This piece bridges a robot arm's raised wall and holds the lift shaft's nut, the lift motor's plate and the housing of a belt idler; 600 are needed a year. From the shaft's axis (x forward) and the wall's top face, the wall (42.5 to 51 mm radius, open to the rear) has M4 threads on a 93 mm circle at 0, ±55 and ±100° and 4 mm dowels at ±78°; the nut's ring has a 42 mm body and six M3 screws on 48 mm, and thrusts with 300 N; the motor plate below has M4 screws at (−78, 14), (−60, 14), (−70, 42) and (−44, 42) that slide 3 mm along 168°. The idler's 27 mm barrel stands 73.5 mm away at 196°, has M4 screws 10 mm along and 18 mm across from its axis and, on the side away from the shaft, an M4 thread 4.5 mm above the wall's top face, and must be drawn 4 mm inward and 1 mm outward against 400 N; a panel bracket takes M4 screws at (−36, 10) and (−36, 24).

All these places must lie true to one another, so the piece is milled from 9 mm of 6061-T6, with nearly every hole cut in one set-up. Aluminium also leads the lift motor's heat into the wall.

Its front follows the wall at 51 mm radius. The rear runs out past the idler and ends in a 13 mm flat square to the belt's pull. A tension screw passes through that flat at mid-thickness, with almost 10 mm of metal between its head and the idler's slot.

The slot is 27.5 mm wide, 0.5 mm more than the barrel, with 5 mm of travel. The motor's slots give 3 mm. The dowels find the carrier's place on the wall, but the nut's bore is 42.2 mm: its ring is tightened only after the shaft has been run through its stroke, so the nut settles in line with the guide below.

The part in build123d (millimetres):

```python
"""Nut carrier. It carries screw nut, lift motor and idler, and leads the motor's heat into the frame's wall.

x is from the arm's elbow, so the shaft's axis (QUILL) stands at x = 200; the piece lies on the wall's top face at z = 0.
WALL_Z and TENSION_Z are heights above the robot's table."""

import math
from build123d import *

OUTER_LINK = 200
CLEAR = {3: 3.4, 4: 4.5, 8: 9}
LEAD_IN = 0.5
WALL_R = 51
WALL_Z = 263
WALL_PCD = 93
WALL_SCREWS = (-100, -55, 0, 55, 100)
WALL_DOWELS = (-78, 78)
DOWEL_FREE_D = 4.02
RING_D = 42
RING_PCD = 48
CARRIER_T = 9
LIFT_BELT = dict(big=36, small=36, teeth=114, width=9, z=241, angle=168)  # 44 N at the peak thrust; set to 30 N a span
ROLL_BELT = dict(big=80, small=18, teeth=102, width=20, z=218, angle=196)  # 393 N at the peak torque; drawn to 200 N a span by the idler's tension screw
BELT_PITCH = 3
SLIDE = 3
LIFT_SCREWS = [(122, 14), (140, 14), (130, 42), (156, 42)]
HOUSING_D = 27
HOUSING_SCREWS = [(x, y) for x in (-10, 10) for y in (-18, 18)]
HOUSING_IN, HOUSING_OUT, TAIL_L, TAIL_W = 4, 1, 24.5, 16  # its travel from the taut place; the carrier's flat for the tension screw
BRACKET_FRONT_SCREWS = [(164, 10), (164, 24)]


def polar(radius, angle, centre=(0, 0)):
    return centre[0] + radius * math.cos(math.radians(angle)), centre[1] + radius * math.sin(math.radians(angle))


def bolt_circle(pcd, count, start=0.0, centre=(0, 0)):
    return [polar(pcd / 2, start + 360 * k / count, centre) for k in range(count)]


def pitch_radius(belt, which):
    return belt[which] * BELT_PITCH / (2 * math.pi)


def centres(belt):
    """The distance between the pulleys at which the belt is taut."""
    r1, r2, c = pitch_radius(belt, "big"), pitch_radius(belt, "small"), 100.0
    for _ in range(8):
        a = math.asin((r1 - r2) / c)
        c = (belt["teeth"] * BELT_PITCH - r1 * (math.pi + 2 * a) - r2 * (math.pi - 2 * a)) / (2 * math.cos(a))
    return c


def from_idler(x, y):
    """A place so far beyond the idler along the roll belt, and so far to its left."""
    return polar(y, ROLL_BELT["angle"] + 90, polar(x, ROLL_BELT["angle"], IDLER))


QUILL = (OUTER_LINK, 0)
IDLER = polar(centres(ROLL_BELT), ROLL_BELT["angle"], QUILL)
IDLER_SCREWS = [from_idler(x, y) for x, y in HOUSING_SCREWS]
CARRIER_SCREWS = [polar(WALL_PCD / 2, a, QUILL) for a in WALL_SCREWS]
CARRIER_DOWELS = [polar(WALL_PCD / 2, a, QUILL) for a in WALL_DOWELS]


def half_section(points):
    """The section of a turned piece, from (radius, z) corners."""
    with BuildSketch(Plane.XZ) as section:
        Polygon(*points, align=None)
    return section.sketch


def seat(diameter, mouth_z, floor_z, centre=(0, 0), lead_in=LEAD_IN):
    """The room of a bored seat with its lead-in."""
    way, r = math.copysign(1, mouth_z - floor_z), diameter / 2
    with BuildPart() as room:
        revolve(half_section([(0, floor_z), (r, floor_z), (r, mouth_z - way * lead_in), (r + lead_in, mouth_z), (0, mouth_z)]), Axis.Z)
    return room.part.translate((*centre, 0))


def radial(radius, angle, z):
    """A place on a hub, with z pointing outward."""
    return Location((0, 0, z), (0, 0, angle)) * Location((radius, 0, 0), (0, 90, 0))


HOUSING_TRAVEL, HOUSING_SHIFT, TENSION_Z = HOUSING_IN + HOUSING_OUT, (HOUSING_IN - HOUSING_OUT) / 2, WALL_Z + CARRIER_T / 2
CARRIER_WAY_W, CARRIER_RING_D, CARRIER_REAR_X = HOUSING_D + 0.5, RING_D + 0.2, 123  # the ring is tightened once the shaft has been run through its stroke
CARRIER_RING_SCREWS, CARRIER_WAY = bolt_circle(RING_PCD, 6, 30, QUILL), from_idler(-HOUSING_SHIFT, 0)
TENSION = Location((*IDLER, 0)) * radial(TAIL_L, ROLL_BELT["angle"], TENSION_Z)


def carrier_outline():
    with BuildSketch() as outline:
        with BuildLine():
            Polyline((OUTER_LINK, WALL_R), (CARRIER_REAR_X, WALL_R), from_idler(TAIL_L, -TAIL_W / 2), from_idler(TAIL_L, TAIL_W / 2), (CARRIER_REAR_X, -WALL_R), (OUTER_LINK, -WALL_R))
            ThreePointArc((OUTER_LINK, -WALL_R), (OUTER_LINK + WALL_R, 0), (OUTER_LINK, WALL_R))
        make_face()
        fillet(outline.vertices().filter_by(lambda v: v.X < OUTER_LINK - 1), 6)
    return outline.sketch


with BuildPart() as carrier:
    extrude(carrier_outline(), amount=CARRIER_T, dir=(0, 0, 1))
    add(seat(CARRIER_RING_D, CARRIER_T, -1, QUILL), mode=Mode.SUBTRACT)
    with BuildSketch():
        with Locations(CARRIER_WAY):
            SlotCenterToCenter(HOUSING_TRAVEL, CARRIER_WAY_W, rotation=ROLL_BELT["angle"])
        with Locations(LIFT_SCREWS):
            SlotCenterToCenter(SLIDE, CLEAR[4], rotation=LIFT_BELT["angle"])
    extrude(amount=CARRIER_T, mode=Mode.SUBTRACT)
    with Locations(CARRIER_SCREWS):
        Hole(CLEAR[4] / 2, CARRIER_T)
    with Locations(CARRIER_DOWELS):
        Hole(DOWEL_FREE_D / 2, CARRIER_T)
    with Locations(IDLER_SCREWS + BRACKET_FRONT_SCREWS):
        Hole(2, CARRIER_T)
    with Locations(CARRIER_RING_SCREWS):
        Hole(1.5, CARRIER_T)
    with Locations(Pos(0, 0, -WALL_Z) * TENSION):
        Hole(CLEAR[4] / 2, TAIL_L)

result = carrier.part
```
